Between the driver's foot and the air of a brake valve's first circuit sits this piston. Heights are from the upper end of its 62 mm bore. It rises 1.5 mm to the cover there and moves down 4.5 mm to a ledge at -17.5, sealed by a 56.5 x 3 O-ring. A rubber block, 41.6 mm across, stands on it at -5 and presses with up to 2.4 kN. A coil spring, 41 mm outside and 35.4 mm inside, lifts it at -9 with 146 N. After 2 mm its rim must shut on a rubber face at -34, between a 17.6 mm hole and small holes starting 11.35 mm from the axis. A second piston's 16 mm stem ends at -30, with a 10 mm post up to -25. A 15 mm washer on the post must be lifted from there; the post can drop 5 mm and return. If air fails, the piston pushes that stem with 2.2 kN. 8 bar, -40 to +80 °C, 40,000 a year.

I mould it in PBT-GF30 and turn only the skirt with its O-ring groove, which keeps the parting line off the seal. The skirt is 61.7 mm across, so it can't bind when it grows in the heat.

The disc is 4 mm thick. A low ring above locates the rubber block, and another below goes inside the coil spring. From the disc a tube runs down to the sealing rim, 0.7 mm wide at about 20 mm diameter, 0.9 mm clear of the holes on either side.

Inside the tube a web, from -29 to -25, does two jobs. Its top lifts the washer. Its underside is 1 mm above the other piston's stem and pushes it when the air has failed. I make it 4 mm thick for that 2.2 kN and estimate 45 MPa in it, still to be tested. The post can drop right out of the web's 10.6 mm hole, so a 0.8 mm chamfer leads it back in.

CAD program (CadQuery, mm):

```python
"""Primary piston."""

import cadquery as cq

UPPER_H = 63
SPIGOT_H = 7
UPPER_SEAT = 29
SLEEVE_BORE = 20
PISTON_D = 61.7
RING_ROOT = 56.6
RING_GROOVE = 4
RESERVE = 1.5
PRIMARY_SKIRT, PRIMARY_RING, PRIMARY_DISC, PRIMARY_GAP, WEB_T = 13, 7, (-9, -5), 2, 4
STEM_GAP = 1
STEM_H = 40
POST_D = 10
PRIMARY_WEB = STEM_H + STEM_GAP - SPIGOT_H - UPPER_H
POST_LEAD = 0.8


def outline(*points):
    """A polygon; a third number rounds that corner."""
    corners = [p[:2] for p in reversed(points)]
    sketch = cq.Sketch().polygon(corners + corners[:1])
    for p in points:
        if len(p) == 3:
            corner = cq.selectors.NearestToPointSelector((p[0], p[1], 0))
            sketch = sketch.reset().vertices(corner).fillet(p[2])
    return sketch.reset()


def turned(*points):
    """A solid about Z from (radius, height) corners."""
    return cq.Workplane("XZ").placeSketch(outline(*points)).revolve(360, (0, 0, 0), (0, 1, 0))


def land(d, root, width, top, ring, bottom):
    """Corners of a sealing land from top to bottom, turned with its O-ring groove."""
    r, upper, lower = d / 2, ring + width / 2, ring - width / 2
    return [(r, top), (r, upper), (root / 2, upper), (root / 2, lower), (r, lower), (r, bottom)]


def nose(rim):
    """Corners of the sealing rim, outside first; it lands about 1 clear of the rubber face's 17.6 hole and of the small holes round it."""
    return [(SLEEVE_BORE / 2 + 0.4, rim), (SLEEVE_BORE / 2 - 0.3, rim)]


(under, over), rim, web, hole = PRIMARY_DISC, UPPER_SEAT + PRIMARY_GAP - UPPER_H, PRIMARY_WEB, POST_D / 2 + 0.3
skirt = land(PISTON_D, RING_ROOT, RING_GROOVE, -RESERVE, -PRIMARY_RING, -PRIMARY_SKIRT)

result = turned(
    (hole, web + WEB_T), (8.2, web + WEB_T, 0.6), (8.5, over, 2), (21, over, 0.6), (21.1, over + 3), (23, over + 3), (23.1, over, 0.8),
    (26.7, over, 0.8), (26.8, -RESERVE), *skirt, (26.9, -PRIMARY_SKIRT),
    (26.7, under, 1), (17.3, under, 0.6), (17.2, under - 3), (15.4, under - 3), (15.3, under, 0.8),
    (11.5, under, 2), *nose(rim), (8.8, web, 0.5), (hole + POST_LEAD, web), (hole, web + POST_LEAD),
)
```
